Each track of our slope mower hangs on two round slides that run in cross tubes through the main frame. Please design the cross tube. Distances are from the machine's middle.

- Frame sides: 6 mm thick, inner faces at 284 on both sides. The next tube's axis is 90 mm away.
- One end takes a bush: 69.7 mm across, 70 deep, with a flange 80 across and 8 thick. It has two 8.5 mm holes underneath, 15 and 35 from the tube's mouth.
- The slide's inner end carries a plug 69.5 mm across. It is centred 50 past the middle with the track out, and ends 270 past it with the track in.
- On the front two tubes, 8 mm props rest at 318 to 326 on both sides.
- The drawn-in track's frame comes to 442.

Worst load: 4.6 kN upward on the slide, at 670. Mud and water get everywhere. We need 1,200 a year.

Bush and plug both ask for a 70 mm bore. Cold-drawn precision tube of 80 x 5 mm has it as bought, so the tube is only sawn, drilled and tapped. Its 80 mm outside leaves 10 mm to the next tube. S355 welds straight into the frame sides.

With the track out, bush and plug bear 364 mm apart. The load of 4.6 kN, 356 mm outside the bush's middle, puts 9.1 kN on the bush and 4.5 kN on the plug. The plug's force bends the tube by at most 4.5 x 574 / 4 = 0.65 kNm between the frame sides. The bush's force, 27 mm outside the frame side, bends it the same way and adds at most 9.1 x 27 = 0.25 kNm. Together, 0.9 kNm gives 43 MPa.

The wall is set by the thread instead: 5 mm holds four turns of M8, for the two screws that keep the bush in.

At 690 mm the tube ends 345 from the middle. That carries the props with 19 mm to spare and supports the slide 55 mm outside the frame. The bush's flange still stays 89 mm off the drawn-in track's frame.

CAD program (build123d, mm):

```python
"""Guide tube. It lies along z, with the machine's middle at z = 0; its +z end takes the bush, and +x points down."""

from build123d import *

GUIDE_D, GUIDE_WALL, GUIDE_HALF = 80, 5, 345  # cold-drawn precision tube, as are the slides
BUSH_SCREWS_IN = (15, 35)


def rod(start, end, d, mode=Mode.ADD):
    way = Vector(end) - Vector(start)
    add(Solid.make_cylinder(d / 2, way.length, Plane(start, z_dir=way)), mode=mode)


def make_tube(d, wall, length):
    with BuildPart() as tube:
        with BuildSketch():
            Circle(d / 2)
            Circle(d / 2 - wall, mode=Mode.SUBTRACT)
        extrude(amount=length / 2, both=True)
    return tube.part


with BuildPart() as tube:
    add(make_tube(GUIDE_D, GUIDE_WALL, 2 * GUIDE_HALF))
    for z in BUSH_SCREWS_IN:
        rod((0, 0, GUIDE_HALF - z), (GUIDE_D, 0, GUIDE_HALF - z), 8, Mode.SUBTRACT)

result = tube.part
```
